Your part closes the underside of a toy drone's lighted bumper rim, and the ends of its four spokes. Datum: aircraft centre, z from the floor; distances are at mid-side. The rim is 200 square, with R400 sides and R30 corners.

- Rim wall: 92.6 to 93.3 out, foot at z 30. A lamp strip is taped outside it, z 31.1 to 35.1.
- 28 roof bosses, 2.5 across with 1.1 holes, mouths at z 36.6, on the line 95 out, at 0, 18, 36 and 60 either side of each middle.
- Four corner bosses for 1.4 x 8 screws, mouths at z 35.3, 116.5 out on the diagonals.
- Translucent band, 0.3 thick, inner face 98 out, lower edge at z 31.9.
- Spoke ends: channels 8.1 wide, open underneath at z 24.8, cut away below z 27.5 from 88.8 out and below z 30 from 92.0 out. In each, a 3 mm infrared emitter starts 86.4 out at z 27.5, aimed outward and 10 degrees down. A fork in the channel, 87.9 to 88.6 out and open downward, grips it.

It takes wall bumps and 1.5 m falls. Keep it light. 100,000 a year.

A ring this long and thin has to flex with the rim, so it is PP, injection moulded, 0.7 mm thick. It rises outward from z 30.1 to 31.4.

The 28 bosses suit pegs: 1.17 mm in 1.1 mm holes, 2.4 mm deep, with pointed ends to find them. A web beside each peg stops against the boss and sets the height. Press fits alone could creep loose, so a pillar at each corner takes a screw, which reaches 2.9 mm into its boss.

Two beads 0.8 high form a 0.5 mm groove for the band.

Each spoke's end gets a keeled cap hung on two cheeks. Between them a window 3.4 wide lets the emitter's beam out, and a small rib inside keeps the emitter from dropping. The caps' keels also serve as the places where four runners feed the ring.

The model, in FreeCAD:

```python
"""Rim floor."""

import FreeCAD as App
import Part
from FreeCAD import Vector
from math import asin, atan2, degrees, radians, sqrt, tan

WALL = 0.7  # the least that PP fills, for the sake of the flying mass
DRAFT, RIB_DRAFT = 1, 0.6
GAP = 0.1  # the moulder's tolerance
PLAY = 2 * GAP  # between pieces that must pass each other
PILOT_D = 1.1
CLEAR_D = 1.55
WIDTH, SIDE_R, CORNER_R = 200, 400, 30
RIM_FOOT = (92.6, 30)
RING_IN, RING_OUT = (93.5, 30.1), (99, 31.4)  # underside of the rim's floor
BAND_AT = 98
BAND_T = 0.3
BEAD_W, BEAD_H, BEAD_FLARE = 0.6, 0.8, 0.2  # either side of the diffuser's grooves in roof and floor
RIM_BOSS_AT, RIM_BOSS_Z, RIM_SEAT_Z = 95.5, 35.3, 30.2
PEG_AT = 95
PEGS_ALONG = (0, 18, 36, 60)
PEG_BOSS_Z = 36.6
PEG_L, PEG_POINT, PEG_WEB = 2.4, 0.6, (-0.9, 1)
SPOKE_ROWS = [(19, 5.75), (56, 4.4), (93, 4.05)]
SPOKE_UNDER = 24.8
SPOKE_END = 92.9
CAP_AT, CAP_TOP, KEEL = 89, 27.5, 23.6  # a cap with a bevelled keel closes each spoke's end
PRESS = 0.1
EMITTER_AT, EMITTER_Z, EMITTER_DIP = 86.4, 27.5, 10  # back of the flange; the beam dips clear of the rim
EMITTER_D = 3
QUARTERS = (0, 90, 180, 270)
DIAGONALS = (225, 315, 45, 135)  # front left, front right, rear right, rear left
LEAN = tan(radians(DRAFT))
SIDE_CENTRE = WIDTH / 2 - SIDE_R
CORNER_CENTRE = (SIDE_CENTRE + sqrt(2 * (SIDE_R - CORNER_R) ** 2 - SIDE_CENTRE**2)) / 2
SIDE_ANGLE = degrees(atan2(CORNER_CENTRE, CORNER_CENTRE - SIDE_CENTRE))


def turn(angle):
    return App.Placement(Vector(0, 0, 0), App.Rotation(Vector(0, 0, 1), angle))


def move(x, y=0):
    return App.Placement(Vector(x, y, 0), App.Rotation())


def between(a, b, x):
    """The height at x of the line through a and b."""
    return a[1] + (b[1] - a[1]) * (x - a[0]) / (b[0] - a[0])


def polygon(points):
    return Part.Face(Part.makePolygon([*points, points[0]]))


def post(d, root, tip):
    """A drafted boss or core pin, d across at its tip."""
    length = tip - root
    return Part.makeCone(d / 2 + length * tan(radians(RIB_DRAFT)), d / 2, length, Vector(0, 0, root))


def fin(x0, x1, thick, root, tip, draft=RIB_DRAFT):
    """A drafted rib along x, as thick as given at its tip."""
    more = abs(tip - root) * tan(radians(draft))
    levels = []
    for z, m in ((root, more), (tip, 0)):
        y = thick / 2 + m
        corners = [Vector(x0 - m, -y, z), Vector(x1 + m, -y, z), Vector(x1 + m, y, z), Vector(x0 - m, y, z)]
        levels.append(Part.makePolygon([*corners, corners[0]]))
    return Part.makeLoft(levels, True, True)


def round_the_rim(section):
    """A section swept along the four bowed sides and the four corners."""
    pieces = []
    for quarter in QUARTERS:
        for centre, start, angle, shift in (((SIDE_CENTRE, 0), -SIDE_ANGLE, 2 * SIDE_ANGLE, -SIDE_CENTRE), ((CORNER_CENTRE, CORNER_CENTRE), SIDE_ANGLE, 90 - 2 * SIDE_ANGLE, CORNER_R - WIDTH / 2)):
            place = turn(quarter) * move(*centre) * turn(start)
            piece = section.translated(Vector(shift, 0, 0)).revolve(Vector(0, 0, 0), Vector(0, 0, 1), angle)
            pieces.append(piece.transformed(place.toMatrix()))
    return pieces[0].multiFuse(pieces[1:]).removeSplitter()


def on_sides(at, *along):
    """Places on all four sides of the rim, either side of the middle, with +x pointing outward."""
    turns = [way * degrees(asin(s / (at - SIDE_CENTRE))) for s in along for way in ((-1, 1) if s else (1,))]
    return [turn(q) * move(SIDE_CENTRE) * turn(t) * move(at - SIDE_CENTRE) for q in QUARTERS for t in turns]


def on_corners(at):
    return [turn(a) * move(CORNER_CENTRE * sqrt(2) + CORNER_R + at - WIDTH / 2) for a in DIAGONALS]


def ring_top(at):
    return between(RING_IN, RING_OUT, at) + WALL


def groove(level, way):
    """The two beads that hold an edge of the diffuser, flared at the mouth, from the inside outward"""
    inner, outer, tip = BAND_AT - GAP, BAND_AT + BAND_T + GAP, level(BAND_AT + BAND_T / 2) + way * BEAD_H
    first, last = inner - BEAD_W, outer + BEAD_W
    return [(first, level(first)), (first + GAP / 4, tip), (inner - BEAD_FLARE, tip), (inner, level(inner)), (outer, level(outer)), (outer + BEAD_FLARE, tip), (last - GAP / 4, tip), (last, level(last))]


SPOKES = [turn(q) for q in QUARTERS]
RIM_SCREWS, PEGS = on_corners(RIM_BOSS_AT), on_sides(PEG_AT, *PEGS_ALONG)


def placed(places, shape):
    return [shape.transformed(place.toMatrix()) for place in places]


def emitter_z(x):
    return EMITTER_Z - (x - EMITTER_AT) * tan(radians(EMITTER_DIP))


def u_slot(x0, x1, z, width, way):
    """A slot through a wall across x, round about the height z, and open upward (way = 1) or downward."""
    r, mouth = width / 2, z + way * 6
    bottom = Part.Arc(Vector(x0, -r, z), Vector(x0, 0, z - way * r), Vector(x0, r, z)).toShape()
    sides = Part.makePolygon([Vector(x0, r, z), Vector(x0, r, mouth), Vector(x0, -r, mouth), Vector(x0, -r, z)])
    return Part.Face(Part.Wire([bottom, *sides.Edges])).extrude(Vector(x1 - x0, 0, 0))


def cap_end(z):
    """The outer face of a cap's end wall at a height."""
    return SPOKE_END + (z - CAP_TOP) * LEAN


def cap(inset):
    """The keeled trough under a spoke's end."""
    half = SPOKE_ROWS[-1][1] - inset
    side = [(half / 2, KEEL + inset), (half - GAP, SPOKE_UNDER + inset * 0.65), (half - GAP / 4, CAP_TOP + inset)]
    outline = [*side, *[(-y, z) for y, z in reversed(side)]]
    trough = polygon([Vector(CAP_AT - inset, y, z) for y, z in outline]).extrude(Vector(RING_IN[0] - CAP_AT, 0, 0))
    # trim the end to the lean of the wall
    low, high, far = KEEL - 1, CAP_TOP + 2, RING_IN[0] + 2
    beyond = [(cap_end(low) - inset * 1.1, low), (far, low), (far, high), (cap_end(high) - inset * 1.1, high)]
    return trough.cut(polygon([Vector(x, -10, z) for x, z in beyond]).extrude(Vector(0, 20, 0)))


def make_rim_floor():
    # cap, hung from the floor by two cheeks either side of the emitter's window
    spoke_end = cap(0).cut(cap(WALL))
    fork = fin(CAP_AT, CAP_AT + WALL, EMITTER_D / 2, KEEL + WALL / 2, emitter_z(CAP_AT + WALL) - EMITTER_D / 2 - GAP, 0)  # holds the emitter up in its fork
    back, reach, knee = SPOKE_END - WALL * 1.1, RING_IN[0] + 2, RIM_FOOT[1] - 1.1
    half = SPOKE_ROWS[-1][1] - GAP / 4
    cheek = [(back, CAP_TOP), (SPOKE_END, CAP_TOP), (cap_end(knee), knee), (reach, ring_top(reach) - WALL / 2), (RING_IN[0], ring_top(RING_IN[0]) - WALL / 2), (RING_IN[0], RIM_FOOT[1]), (back + GAP, RIM_FOOT[1])]
    cheeks = polygon([Vector(x, -half, z) for x, z in cheek]).extrude(Vector(0, 2 * half, 0))
    spoke_end = spoke_end.multiFuse([fork, cheeks]).removeSplitter()
    spoke_end = spoke_end.cut(u_slot(back - GAP, reach + 1, emitter_z(back), EMITTER_D + 2 * PLAY, 1))

    # a pointed peg, on a web whose shoulders stop against its boss
    foot, point = ring_top(PEG_AT) - WALL / 2, PEG_BOSS_Z + PEG_L
    peg = post(PILOT_D + PRESS - 0.03, foot, point - PEG_POINT).multiFuse([
        fin(*PEG_WEB, WALL, foot, PEG_BOSS_Z),
        Part.makeCone((PILOT_D + PRESS - 0.03) / 2, PEG_POINT / 2, PEG_POINT, Vector(0, 0, point - PEG_POINT)),
    ]).removeSplitter()

    section = [RING_IN, RING_OUT, *reversed(groove(ring_top, 1)), (RING_IN[0], ring_top(RING_IN[0]))]
    floor = round_the_rim(polygon([Vector(x, 0, z) for x, z in section]))
    floor = floor.multiFuse([*placed(SPOKES, spoke_end), *placed(PEGS, peg)]).removeSplitter()
    # a pillar round each corner's screw
    floor = floor.multiFuse(placed(RIM_SCREWS, post(CLEAR_D + 2 * WALL - GAP, RIM_SEAT_Z, RIM_BOSS_Z)))
    floor = floor.cut(placed(RIM_SCREWS, post(CLEAR_D, RIM_SEAT_Z - 1, RIM_BOSS_Z + 1)))
    return floor.removeSplitter()


result = make_rim_floor()
Part.show(result)
```
